A 25 kg bench machine stands on four round feet under two 60 mm wide slotted rails, and this part joins each foot to its rail. The rail's slot, 10 mm wide and made for M8 slot nuts, runs along the middle of its underside. The foot meets the part 10 mm below the rail with a neck 30 mm in diameter, centred on the slot, and an M10 screw comes up through the foot's axis as far as the rail's underside. Count on 130 N at one foot on an uneven bench, and on sideways pushes when the machine is shifted. With four to a machine, 200 are needed a year, for indoor use.

The 10 mm between rail and foot is filled by solid plate, which also gives the M10 screw a full 10 mm of thread. I laser-cut a 40 x 76 mm blank with 5 mm corners from 6061-T6, then drill and tap it. There is nothing to bend or mill.

Two 9 mm holes for M8 bolts lie on the slot's line, 28 mm either side of the centre. The bolt's hexagon head is about 15 mm across its corners, so it clears the foot's 30 mm neck by 5.5 mm. The plate goes on for 10 mm beyond each hole's centre, so it carries the head fully. The bolts go in before the foot, while there is still room for a spanner. At 40 mm the plate stays inside the rail's 60 mm width and does not show from above; from the side its 10 mm edge is seen under the rail.

CAD program (FreeCAD, mm):

```python
"""Foot plate."""

import FreeCAD as App
import Part
from FreeCAD import Vector

Z = Vector(0, 0, 1)
CLEAR = {2: 2.4, 3: 3.4, 4: 4.5, 5: 5.5, 6: 6.6, 8: 9.0, 10: 11.0}
FOOT_PLATE_W = 40
FOOT_PLATE_T = 10
FOOT_PLATE_END = 10
FOOT_BOLTS = (-28, 28)


def drilled(shape, points, d, depth):
    holes = [Part.makeCylinder(d / 2, depth, Vector(x, y, 0), Z) for x, y in points]
    return shape.cut(holes)


FOOT_HOLES = [(0, y) for y in FOOT_BOLTS]

length = 2 * (FOOT_BOLTS[1] + FOOT_PLATE_END)
plate = Part.makeBox(
    FOOT_PLATE_W, length, FOOT_PLATE_T, Vector(-FOOT_PLATE_W / 2, -length / 2, 0)
)
corners = [
    e
    for e in plate.Edges
    if e.BoundBox.ZLength > FOOT_PLATE_T / 2
]
plate = plate.makeFillet(5, corners)
plate = drilled(plate, FOOT_HOLES, CLEAR[8], FOOT_PLATE_T)
plate = drilled(plate, [(0, 0)], 10, FOOT_PLATE_T)

result = plate
Part.show(result)
```
